Wearers of an exoskeleton lean for an hour at a time on a metal arm inside each half of its pelvis shell, and need a soft layer over it and its four countersunk screws. From the hip axis and the body's middle plane, the arm's inner face runs at 133.5 mm out, turns in by 23° with a 20 mm radius, then with a 66 mm radius to the back face at 104.5 mm behind the axis, and ends 1 mm from the middle plane; it is 66 mm high at the hip and lower behind. In front, the polyethylene shell, which takes no glue, turns in by 45° from an outside corner 29 mm ahead of the axis, and has three 4 mm rivets 24 mm beyond that corner, at −24, 0 and 24 mm from the arm's mid-height, which is 171 mm above the axis. Two a year.

The pad is one strip of 4 mm foam that takes only 8 mm from the width between both arms. At 74 mm high it stands 4 mm over the arm's edges at the hip, and more behind, so neither the upper nor the lower edge touches the wearer. At the spine it ends flush with the arm. When the halves are set wider, by up to 72 mm, the wearer's back can press into the gap and on the arm's bare end edge. The foam can't be folded round that edge, as the two arms come within 2 mm of each other at the narrow setting. The arm's designer is therefore asked to round it to 3 mm over its whole height, before the pad is glued on. The arm's model still lacks this rounding. The pad keeps its full length: its last 3 mm stay unglued, and the back presses them down on the rounding.

It can be glued to the arm, but not to the shell. The strip therefore goes on past the arm's front end and along the shell's front wing, to 36 mm beyond the outside corner; the last 22 mm lie on the shell. Three 4.2 mm holes there take the rivets, which keep the free end from peeling. Their low, rounded caps, 9 mm wide, stay bare on the wearer's side and stand 1 mm out of the foam.

The foam is cut from sheet and bent warm over a form, with a 10 mm radius at the front corner and the arm's own radii behind it, so it lies flat without pulling at the glue. Holes and outline are the same above and below the middle, and one shape serves both sides.

CAD program (CadQuery, mm):

```python
"""Pelvis pad. Glued on an arm, over its sunk screws; its front end is riveted to the shell, which takes no glue.
X runs rearward from the hip axis, Y up from the arm's mid-height, Z outward from the body's middle plane."""

import math
import cadquery as cq

HALF_WIDTH = 294
RIVET_HOLE = 4.2
BRACKET_Z = (97, 151)
WALL = 3.5
WAIST_Z = HALF_WIDTH - BRACKET_Z[1]
WAIST = [(-100, -7), (-70, 102, 70), (-29, WAIST_Z, 20), (29, WAIST_Z, 20), (112, 108, 80), (128, -7)]  # X, Z, radius
ARM_BACK_X = 115.5
ARM_END_Z = 1  # of arm and pad; the pad's last 3 mm stay unglued, as the arm's end edge is still to be rounded under them
ARM_T = 6
ARM_BACK_T = 11
ARM_INNER_RADII = (20, 66)
FOAM_T, FOAM_H, FOAM_BEND_R, FOAM_WING = 4, 74, 10, 36  # the pad, and how far beyond the shell's front corner it ends
WING_RIVET, WING_RIVET_Y = 24, (-24, 0, 24)


def rounded_line(corners, left=0.0):
    """Points along corners (x, y, radius), shifted to the left of the way they run: start, three per arc, end."""
    points = [cq.Vector(*c[:2]) for c in corners]
    ways = [(b - a).normalized() for a, b in zip(points, points[1:])]
    aside = [cq.Vector(-w.y, w.x) for w in ways]
    line = [points[0] + aside[0] * left]
    for k in range(1, len(points) - 1):
        turn = math.atan2(ways[k - 1].cross(ways[k]).z, ways[k - 1].dot(ways[k]))
        radius = math.copysign(corners[k][2], turn)
        centre = points[k] - ways[k - 1] * (radius * math.tan(turn / 2)) + aside[k - 1] * radius
        line += [centre + n * (left - radius) for n in (aside[k - 1], (aside[k - 1] + aside[k]).normalized(), aside[k])]
    line.append(points[-1] + aside[-1] * left)
    return [(p.x, p.y) for p in line]


def bent_section(corners, low, high):
    """The section of a bent sheet that lies between two shifts of a line."""
    a, b = rounded_line(corners, low), rounded_line(corners, high)
    section = cq.Workplane("XZ").moveTo(*b[0])
    for line in (a, b[::-1]):
        section = section.lineTo(*line[0])
        for k in range(1, len(line) - 1, 3):
            section = section.lineTo(*line[k]).threePointArc(line[k + 1], line[k + 2])
        section = section.lineTo(*line[-1])
    return section.close()


def waist_seat(start, end, along):
    """A plane on a flat of the pelvis shell, so far from one corner toward another."""
    a, b = cq.Vector(start[0], 0, start[1]), cq.Vector(end[0], 0, end[1])
    way = (b - a).normalized()
    normal = way.cross(cq.Vector(0, 1, 0))
    return cq.Plane(origin=a + way * along, xDir=way, normal=normal if normal.dot(a) > 0 else normal * -1)


def toward(start, end, distance):
    a, b = cq.Vector(*start[:2]), cq.Vector(*end[:2])
    point = a + (b - a).normalized() * distance
    return point.x, point.y


def inset_line(points, insets, radii):
    """The corners of a line whose every leg is moved toward the wearer by its own inset."""
    legs = []
    for a, b, inset in zip(points, points[1:], insets):
        a, b = cq.Vector(*a[:2]), cq.Vector(*b[:2])
        way = (b - a).normalized()
        aside = cq.Vector(way.y, -way.x) * inset
        legs.append((a + aside, b + aside, way))
    corners = [a + u * ((b - a).cross(v).z / u.cross(v).z) for (a, _, u), (b, _, v) in zip(legs, legs[1:])]
    start, end = legs[0][0], legs[-1][1]
    return [(start.x, start.y), *[(p.x, p.y, r) for p, r in zip(corners, radii)], (end.x, end.y)]


def arm_way():
    """Along the shell from its corner behind the hip axis, then straight across the back."""
    (x0, z0, _), (x1, z1, _) = WAIST[3:5]
    back = ARM_BACK_X + WALL
    return [(x0, z0), (back, z0 + (z1 - z0) * (back - x0) / (x1 - x0)), (back, ARM_END_Z)]


ARM_INSETS = (WALL + ARM_T, WALL + ARM_T, WALL + ARM_BACK_T)


def pad_line():
    return inset_line([toward(WAIST[2], WAIST[1], FOAM_WING), WAIST[2], *arm_way()], (WALL, *ARM_INSETS), (FOAM_BEND_R, *ARM_INNER_RADII))


rivet_holes = (
    cq.Workplane(waist_seat(WAIST[2], WAIST[1], WING_RIVET))
    .workplane(offset=-WALL)
    .pushPoints([(0, y) for y in WING_RIVET_Y])
    .circle(RIVET_HOLE / 2)
    .extrude(3 * FOAM_T / 2, both=True)
)

result = bent_section(pad_line(), -FOAM_T, 0).extrude(FOAM_H / 2, both=True).cut(rivet_holes)
```
